At the tip of a robot's flipper two rollers carry a toothed belt, one on each side of a 5 mm plate. Design the fixed axle that joins them and also tensions the belt. The datum is the plate's middle plane.

- Plate: a 20 mm hole, its centre 3.5 mm from the rollers' working axis, at 130° from the direction of the tip.
- The rollers' axis must move at least 5 mm toward the root to fit the belt and 1 mm outward to tighten it, then lock.
- Bearings, 12 × 24 × 6 mm: two on each side, from 5 to 18.5 mm, each pair with a spacer between.
- A loose collar, 29 mm across, lies on the plate's outer face.
- Roller bores leave 30 mm across beside the plate.
- Load: up to 560 N across both rollers.
- Mud and water; 800 a year.

An eccentric does both jobs in the one round hole. Its seat is 19.96 mm across and 3.5 mm off the journals' axis, so a turn moves the rollers from 5.7 mm of slack to 1.2 mm of take-up.

The axle is turned from 7075-T6 bar, and only the eccentric is milled. It is 4.7 mm long in a 5 mm plate, so the outer screw clamps the plate between flange and collar, and that locks the setting. The flange is 29 mm across: it overlaps the hole by 1 mm even on the eccentric's far side and still fits inside the roller.

The 12 mm journals end 18.2 mm from the middle, 0.3 short of the bearings, so the end screws clamp the inner rings. Both ends are tapped M6, 15 mm deep.

With 280 N at each roller's middle, the journal sees 280 × 10 mm = 2.8 N m where the thread ends. On a section modulus of 159 mm³ that is 18 MPa.

The model, in build123d:

```python
"""Tip axle. Its eccentric is turned in the plate to tension the belt; the outer screw then clamps the plate between flange and collar."""

import math
from collections import namedtuple
from build123d import *

Bearing = namedtuple("Bearing", "name bore outside width grams")


def polar(r, angle):
    return (r * math.cos(math.radians(angle)), r * math.sin(math.radians(angle)))


EDGE = 0.3
SLIP = 0.04
TIP_HALF = 23.5
TIP_RECESS = 5
FLIPPER_PLATE_T = 5
ECCENTRIC_D, ECCENTRIC_AT, TIP_FLANGE, TIP_BEARINGS_Z = 20, polar(3.5, 130), (29, 2), (5, 12.5)  # from 5.7 of slack to 1.2 of take-up
TIP_BEARING = Bearing("6901", 12, 24, 6, 10)
CUT = Mode.SUBTRACT
HANGING = (Align.CENTER, Align.CENTER, Align.MAX)
CENTRE = [(0, 0)]


def pad(sketch, start, end, plane=Plane.XY, mode=Mode.ADD, taper=0):
    """Extrudes a sketch between two offsets of a plane."""
    extrude(plane.offset(start) * sketch, abs(end - start), dir=plane.z_dir * (end - start), taper=taper, mode=mode)


def discs(points, d):
    with BuildSketch() as sketch:
        with Locations(*points):
            Circle(d / 2)
    return sketch.sketch


def outline(points, radius=0):
    turning = sum(a[0] * b[1] - a[1] * b[0] for a, b in zip(points, [*points[1:], points[0]]))
    with BuildSketch() as sketch:
        Polygon(*(points if turning > 0 else points[::-1]), align=None)
        if radius:
            fillet(sketch.vertices(), radius)
    return sketch.sketch


def holes(plane, points, d, depth, sink=0):
    """Holes from a plane, against its normal (along it if the depth is negative), with a 90 degree countersink."""
    with Locations(*[plane.location * Location((*point, 0), (180 * (depth < 0), 0, 0)) for point in points]):
        Cylinder(d / 2, abs(depth), align=HANGING, mode=CUT)
        if sink:
            Cone(d / 2, sink / 2, (sink - d) / 2, align=HANGING, mode=CUT)


def turned(start, outside, inside=(), edge=EDGE):
    """Revolves steps of (diameter, end) about z, and chamfers their outer corners."""
    def steps(sizes):
        sizes = [step for k, step in enumerate(sizes, 1) if k == len(sizes) or step[0] != sizes[k][0]]
        ends = [start, *(end for _, end in sizes)]
        return [(d / 2, z) for k, (d, _) in enumerate(sizes) for z in ends[k:k + 2]]

    corners = [Vector(p) for p in steps(outside) + steps(inside or [(0, outside[-1][1])])[::-1]]
    points = []
    for a, b, c in zip(corners[-1:] + corners, corners, corners[1:] + corners[:1]):
        if edge and b.X and (b - a).cross(c - b).Z > 0 and min((b - a).length, (c - b).length) > 2.4 * edge:
            points += [b + (a - b).normalized() * edge, b + (c - b).normalized() * edge]
        else:
            points.append(b)
    revolve(Plane.XZ * outline([(p.X, p.Y) for p in points]), Axis.Z)


milled = True

b, (d, t), half, plate = TIP_BEARING, TIP_FLANGE, TIP_HALF - TIP_RECESS - 0.3, FLIPPER_PLATE_T / 2
with BuildPart() as axle:
    turned(-half, [(b.bore, -TIP_BEARINGS_Z[0]), (b.bore + 3, -plate - t), (d, plate - 0.3), (b.bore, half)])
    if milled:
        pad(discs(CENTRE, d + 1) - discs([ECCENTRIC_AT], ECCENTRIC_D - SLIP), -plate, plate, mode=CUT)
    for side in (-1, 1):
        holes(Plane.XY.offset(side * half), CENTRE, 6, side * 15)

result = axle.part
```
